Two of these plates, 44 apart, carry the running gear of one rubber track. Four a robot, 480 a year. Positions are (length, height above ground) in mm, front negative.

- Swing-arm bolts M10: (-281.7, 139.7), (-249.4, 205.7), (-24.4, 205.7), (200.6, 205.7)
- Strut pivots, 11.9 across, which rock: (-339.2, 236.7), (-150.4, 289.9), (74.6, 289.9), (301, 270)
- Jack pivot, 11.9 across: (-270, 298). A spanner needs room 17 to 55 behind it.
- Return-roller bearings, 24 outside: (-185, 344), (120, 356)
- Standoff bolts M10: (-378, 262), (-290, 195), (-80, 290), (30, 290), (245, 290)
- Track tensioner: M10 bolts at -439 and -349, height 298, which move 20 forward and 50 back

The track's guide horns pass over the plates, their tips 24 from the roller centres. A strut pushes with up to 3.8 kN, shared by both plates. Mud and water everywhere.

Every pivot of the running gear has to line up across two plates, so one flat profile serves on both sides of the gap. It is laser cut from 6 mm S355, the bearing and pivot holes are finished to size, and it is powder coated with those holes plugged: a coat of 0.08 mm would close them by 0.16 mm, and the pivots have only 0.1 mm of play. The bare holes are greased at assembly.

A strut puts 1.9 kN on each plate. Over a 12 mm hole that is 1,900 / (11.9 × 6) = 27 MPa, so 6 mm is ample.

The top edge runs at 317 mm and rises in a lobe round each roller. The lobe stops 18 mm above the roller's centre, which leaves the passing horns 6 mm there. Behind the rear roller the track falls at 14° to the sprocket, and the horns pass the lobe's shoulder by 4.9 mm. The roller seats are 23.98 mm, a light press for the bearings.

Two slots, 10.5 mm wide with 70 mm between end centres, let the tensioner's bolts travel. A notch behind the jack admits the spanner. Below, the plate drops in lobes round the arm pivots; the front two share one.

The model, in OpenSCAD:

```openscad
// Side plate.

$fn = 96;

TIGHT = 0.02;
BELT_T = 16;
LUG_H = 12;
HORN_H = 18;
WHEEL_R = 57;
ROLLER_R = 42;
WHEEL_Z = LUG_H + BELT_T + WHEEL_R;
WHEELS = [[-450, WHEEL_Z], [-120, WHEEL_Z], [105, WHEEL_Z], [330, WHEEL_Z]];
IDLER = [-534, 275];
ROLLERS = [[-185, 344], [120, 356]];
PLATE_T = 6;
PLATE_TOP = 317;
PLATE_FOOT = 250;
ROLLER_LOBE = ROLLER_R - HORN_H - 6;  // the horns pass over it
ARM_L = 177;
ARM_EYE = [132, 20];
// degrees from straight back toward up
ARM_SLOPES = [-162, -43, -43, -43];
STRUT_LEANS = [58, 94, 94, 94];
STRUT_LENGTHS = [140, 160, 160, 140];  // corner, middle, middle, corner
STANDOFFS = [[-378, 262], [-80, 290], [30, 290], [245, 290], [-290, 195]];
SLIDER_RISE = 23;
SLIDER_BOLTS = [95, 185];
JACK_Y = -270;
SLIDER_TRAVEL = [-20, 50];  // forward to take up 1% of stretch, and back to lift the horns over the sprocket's teeth
JACK_NOTCH = [17, 55, 22];  // for the spanner: from and to behind the jack's nut, and depth under its axis
JOURNAL_D = 12;
ROLLER_BEARING = [12, 24, 6];

function polar(origin, length, angle) = origin + length * [cos(angle), sin(angle)];

function unit(v) = v / norm(v);

// The arc that rounds a corner [x, y, radius] between its neighbours.
function rounded(before, corner, after) =
    let (
        here = [corner[0], corner[1]],
        r = corner[2],
        back = unit([before[0], before[1]] - here),
        ahead = unit([after[0], after[1]] - here),
        half = acos(back * ahead) / 2,
        centre = here + unit(back + ahead) * r / sin(half),
        spoke = here + back * r / tan(half) - centre,
        from = atan2(spoke[1], spoke[0]),
        turn = (180 - 2 * half) * sign(ahead[0] * back[1] - ahead[1] * back[0]),
        steps = ceil(abs(turn) * $fn / 360)
    )
    [for (i = [0 : steps]) polar(centre, r, from + turn * i / steps)];

// A face through corners [x, y, radius].
module outline(corners) {
    n = len(corners);
    polygon([for (k = [0 : n - 1])
        each rounded(corners[(k + n - 1) % n], corners[k], corners[(k + 1) % n])]);
}

module holes(places, diameter) {
    for (place = places)
        translate(place) circle(d = diameter);
}

PIVOTS = [for (k = [0 : 3]) polar(WHEELS[k], -ARM_L, ARM_SLOPES[k])];
STRUT_EYES = [for (k = [0 : 3])
    polar(polar(PIVOTS[k], ARM_EYE[0], ARM_SLOPES[k]),
          ARM_EYE[1], ARM_SLOPES[k] + (ARM_SLOPES[k] > -90 ? 90 : -90))];
TRUNNIONS = [for (k = [0 : 3]) polar(STRUT_EYES[k], STRUT_LENGTHS[k], STRUT_LEANS[k])];
JACK = [JACK_Y, IDLER[1] + SLIDER_RISE];
ROLLER_SEAT = ROLLER_BEARING[1] - TIGHT;

top = [for (k = [1, 0]) let (y = ROLLERS[k][0], z = ROLLERS[k][1]) each [
    [y + 33, PLATE_TOP, 10],
    [y + 17, z + ROLLER_LOBE, 16],
    [y - 17, z + ROLLER_LOBE, 16],
    [y - 33, PLATE_TOP, 10]
]];
start = JACK_NOTCH[0];
end = JACK_NOTCH[1];
depth = JACK_NOTCH[2];
notch = [
    [JACK_Y + end, PLATE_TOP, 20],
    [JACK_Y + end, JACK[1] - depth, 10],
    [JACK_Y + start, JACK[1] - depth, 10],
    [JACK_Y + start, PLATE_TOP, 8]
];
lobes = [for (k = [2, 3]) let (y = PIVOTS[k][0], z = PIVOTS[k][1]) each [
    [y - 52, PLATE_FOOT, 14],
    [y - 18, z - 24, 18],
    [y + 18, z - 24, 18],
    [y + 52, PLATE_FOOT, 14]
]];
front = PIVOTS[0];
second = PIVOTS[1];
nose = IDLER[0] + SLIDER_BOLTS[0] + SLIDER_TRAVEL[0] - 14;
tail = TRUNNIONS[3][0] + 34;

linear_extrude(height = PLATE_T, center = true)
    difference() {
        outline([
            [nose, PLATE_TOP, 8],
            [nose, JACK[1] - 4, 8],
            [nose + 10, IDLER[1] + 8, 20],
            [nose + 14, 262, 8],
            [-398, 240, 20],
            [front[0] - 18, front[1] - 24, 18],
            [front[0] + 24, front[1] - 24, 18],
            [second[0] + 24, second[1] - 10, 20],
            [second[0] + 72, PLATE_FOOT, 14],
            each lobes,
            [tail, PLATE_FOOT, 20],
            [tail, PLATE_TOP, 30],
            for (i = [0 : len(top) - 2]) top[i],
            each notch
        ]);
        holes(concat(PIVOTS, STANDOFFS), 10.5);
        holes(concat(TRUNNIONS, [JACK]), JOURNAL_D);
        holes(ROLLERS, ROLLER_SEAT);
        for (bolt = SLIDER_BOLTS)
            hull()
                holes([for (travel = SLIDER_TRAVEL) [IDLER[0] + bolt + travel, JACK[1]]], 10.5);
    }
```
